- Job: the machined seat on top of a welded floor pedestal, for a plate that carries two leg joints.
- Datum: centre of that joint plate, which measures 426 × 210 mm; +y points to the machine's middle.
- The joint plate is 21.5 mm thick. Nine M12 × 40 screws come through it at x = −190, 0, 190 and y = −79, 0, 79 mm. Two Ø8 dowels stand at (±190, 40) and reach 12 mm down.
- Underneath, two upright walls are welded on, at y = 102 to 112 and −103 to −113 mm. The space between them stays open below until the pedestal stands on the floor.
- Side gussets start at x = ±240 mm.
- Worst load from one leg: 14 kN push or 9 kN pull, acting at x = ±100, y = 177 mm, 89.5 mm above the seat.
- Yearly need: 30. The seat must be flat after welding.

Welding will pull this seat out of flat, so the order of work decides the part. It is laser-cut from 22 mm S235 and chamfered on its lower edges. Once the pedestal is welded it is tapped, reamed and ground to 21.5 mm. The upper edges are chamfered last, because grinding off 0.5 mm would take their chamfer away.

At 480 × 257 mm it meets the gussets at both ends and overhangs the two walls by 14 and 18 mm, which leaves a ledge for their fillet welds.

The pull is the harder case for the screws. It acts 282 mm from the joint plate's outer edge and lifts the inner row most: 9,000 × 282 N mm shared over three rows gives about 3.4 kN on each of those screws, and somewhat more on the leg's side. They engage 18.5 mm of thread, one and a half diameters, so mild steel is enough. All holes go right through, so chips fall out and no depth needs watching. Corners have a 1 mm radius, edges a 0.5 mm chamfer.

CAD program (CadQuery, mm):

```python
"""Pad. The origin is the middle of its underside; the seat is at z = 21.5, and the joint plate's centre lies over y = 2.5."""

import cadquery as cq

DOWEL_D = 8
CHAMFER, CORNER_R = 0.5, 1  # on the edges and corners of plates and blocks that a hand meets
PAD_W = 480
PAD_IN = 911
PAD_OUT = 1168
PAD_PLATE = 22
GROUND = 0.5
PAD_T = PAD_PLATE - GROUND
FACE = 72
LOWER_OUT = 860
LOWER_LENGTH = 210
SOLE_SCREW = 12
ROWS = (-190, 0, 190)
ROW_PITCH = 79
DOWEL_Y = 40
LOWER_MIDDLE = FACE + LOWER_LENGTH / 2

PAD_Y = -(PAD_IN + PAD_OUT) / 2
PAD_SHIFT = -LOWER_OUT - LOWER_MIDDLE - PAD_Y
PAD_HOLES = [(x, PAD_SHIFT + k * ROW_PITCH) for x in ROWS for k in (-1, 0, 1)]
PAD_DOWELS = [(x, PAD_SHIFT + DOWEL_Y) for x in (ROWS[0], ROWS[-1])]

pad = (
    cq.Workplane("XY")
    .box(PAD_W, PAD_OUT - PAD_IN, PAD_T, centered=(True, True, False))
    .edges("|Z")
    .fillet(CORNER_R)
    .faces("<Z or >Z")
    .edges()
    .chamfer(CHAMFER)
)
pad = (
    pad.faces(">Z")
    .workplane(origin=(0, 0, PAD_T))
    .pushPoints(PAD_HOLES)
    .hole(SOLE_SCREW)
)
pad = (
    pad.faces(">Z")
    .workplane(origin=(0, 0, PAD_T))
    .pushPoints(PAD_DOWELS)
    .hole(DOWEL_D)
)

result = pad
```
